A robot's push handle folds at two knuckles. Each is a fork of two facing halves on top of a leg tube. This is the left half, outboard on one leg and inboard on the other; 8,000 a year.

Datum: hinge axis at the fork's middle plane. Distances are sideways unless stated.
- Between the halves turns a tongue, 12 mm thick and 42 mm across.
- The hinge pin is 8 mm. Its hexagon, 18 mm across flats and turned 17° to the leg, reaches from 2.2 to 10.2 mm when locked. Pushed in 4.6 mm, it lies wholly in the tongue.
- A 17 mm button pushes the pin from outside, against an 11.5 mm spring seated at 13 mm.
- Inboard, the pin's plain end reaches 13 mm and needs a bearing.
- The leg tube, 28 mm outside and 25 mm inside, starts 25 mm below the axis. A 5 mm cross pin passes 31.5 mm below it.
- Locking torque: 25 N m, if one knuckle takes a yank alone. Hands and cleaners touch it.

One half has to serve two places, so it carries both functions: a hexagon socket that locks the pin, and a plain bore that supports the pin's end. That avoids a second pair of shapes.

The socket is 18.06 mm across flats and 4 mm deep. At 25 N m its flanks see about 58 MPa on average, which cast aluminium bears and a plastic would creep under. Die-casting in A380 gives socket, bore and spigot in one shot at 8,000 a year, and paint finishes it. Socket, bore and spigot are masked from the paint with a stepped plug and a cap: the pin's hexagon has only 0.03 mm of play a side, and a coat would jam it. The bore has 1° of draft, as a straight core would drag on its way out; over its 2.8 mm it widens from 8.15 mm at the socket to 8.25 mm at the well.

Behind the socket a 2.8 mm floor holds the bore and seats the spring at 13 mm. Outside it a 17.6 mm well guides the button.

Below, each half has half of a 24.8 mm spigot that plugs 35 mm into the tube. The tube holds the halves together, and the cross pin locks them in. The spigot is hollow, and a ring-shaped pocket round the hinge keeps most walls at 3 to 5 mm. The neck between pocket and spigot stays a solid lump, 7 to 10 mm thick, and may be porous inside. Its section is 10 x 24 mm, so 25 N m bends it with 25,000 / (10 x 24² / 6) = 26 MPa, against a yield of some 160 MPa; it can stay.

The model, in CadQuery:

```python
"""Knuckle cheek left."""

import math
import cadquery as cq

KNUCKLE_D = 42
LEG_LEAN = 12
BOW_REST = 29
KNUCKLE_W = 40
TONGUE_W = 12
LOCK_AF = 18
LOCK_PLAY = 0.06
LOCK_HEX = (2.2, 10.2)
INNER_TUBE = (25, 434)
NECK_PIN = 31.5


def widening(length, draft):
    return length * math.tan(math.radians(draft))


def peg(point, d, length, draft):
    """A round hole along X that starts at the point and narrows by the draft."""
    return cq.Workplane(
        obj=cq.Solid.makeCone(d / 2, d / 2 - widening(length, draft), length, cq.Vector(*point), cq.Vector(1, 0, 0))
    )


def gate_flat(x, height):
    # a small drafted flat on a knuckle's rim, where the gate is trimmed off
    more = 2 * widening(height, 0.6)
    return (
        cq.Workplane("YZ", origin=(x, KNUCKLE_D / 2 + 0.8, 0))
        .rect(2, 12)
        .workplane(offset=height)
        .rect(2 + more, 12 + more)
        .loft(ruled=True)
    )


def hexagon(plane, flats, length, draft):
    """A hexagonal pocket that starts on the plane and widens by the draft."""
    corners = flats / math.cos(math.radians(30))
    end_corners = (flats + 2 * widening(length, draft)) / math.cos(math.radians(30))
    return (
        cq.Workplane(plane)
        .polygon(6, corners)
        .workplane(offset=length)
        .polygon(6, end_corners)
        .loft(ruled=True)
    )


def make_knuckle_cheek_right():
    """The right half of a knuckle's fork; it and its mirror image, the left half, plug into the leg tube.
    Socket, bore and spigot are masked from the paint."""
    edge, inner, outer = KNUCKLE_D / 2, TONGUE_W / 2 + 0.2, KNUCKLE_W / 2

    spigot = (
        cq.Workplane("XZ")
        .polyline([
            (0, -22.5), (2, -22.5), (14, -22), (14, -INNER_TUBE[0]), (12.4, -INNER_TUBE[0]),
            (12.4, -58.6), (11.4, -59.6), (9, -60), (9, -25.6), (2, -25.2), (0, -25.2),
        ])
        .close()
        .revolve(360, (0, 0), (0, 1))
        .intersect(cq.Workplane("XY").box(20, 40, 140, centered=(False, True, True)))
    )
    disc = (
        cq.Workplane("XY")
        .polyline([(inner, 0), (inner, edge), (outer, edge - 0.4), (outer, 0)])
        .close()
        .revolve(360, (0, 0), (1, 0))
        .faces(">X")
        .edges("%CIRCLE")
        .fillet(2.5)
    )
    neck = (
        cq.Workplane("YZ", origin=(inner, 0, -18))
        .placeSketch(cq.Sketch().rect(24, 13.6).vertices().fillet(3))
        .extrude(10, taper=2)
    )
    groove = (
        cq.Workplane("XY")
        .polyline([(inner, 13.4), (inner, 18), (outer - 3, 17.5), (outer - 3, 13.8)])
        .close()
        .revolve(360, (0, 0), (1, 0))
        .faces(">X")
        .edges("%CIRCLE")
        .fillet(1)
    )
    turn = math.radians(BOW_REST - LEG_LEAN)
    lock = cq.Plane(origin=(LOCK_HEX[1], 0, 0), xDir=(0, -math.sin(turn), math.cos(turn)), normal=(-1, 0, 0))

    return (
        disc.union(neck)
        .union(spigot)
        .cut(gate_flat(inner, outer))
        .cut(groove)
        .cut(hexagon(lock, LOCK_AF + LOCK_PLAY, 4.5, 0.55))
        .cut(peg((13, 0, 0), 17.6, 8, -2))
        .cut(peg((9, 0, 0), 8.11, 5, -1))  # the pin's bore: 8.15 at the socket's floor, 8.25 at the well's
        .cut(peg((8, 0, -NECK_PIN), 5.1, 5, 0.6))
    )


piece = make_knuckle_cheek_right()

result = piece.mirror("YZ")
```
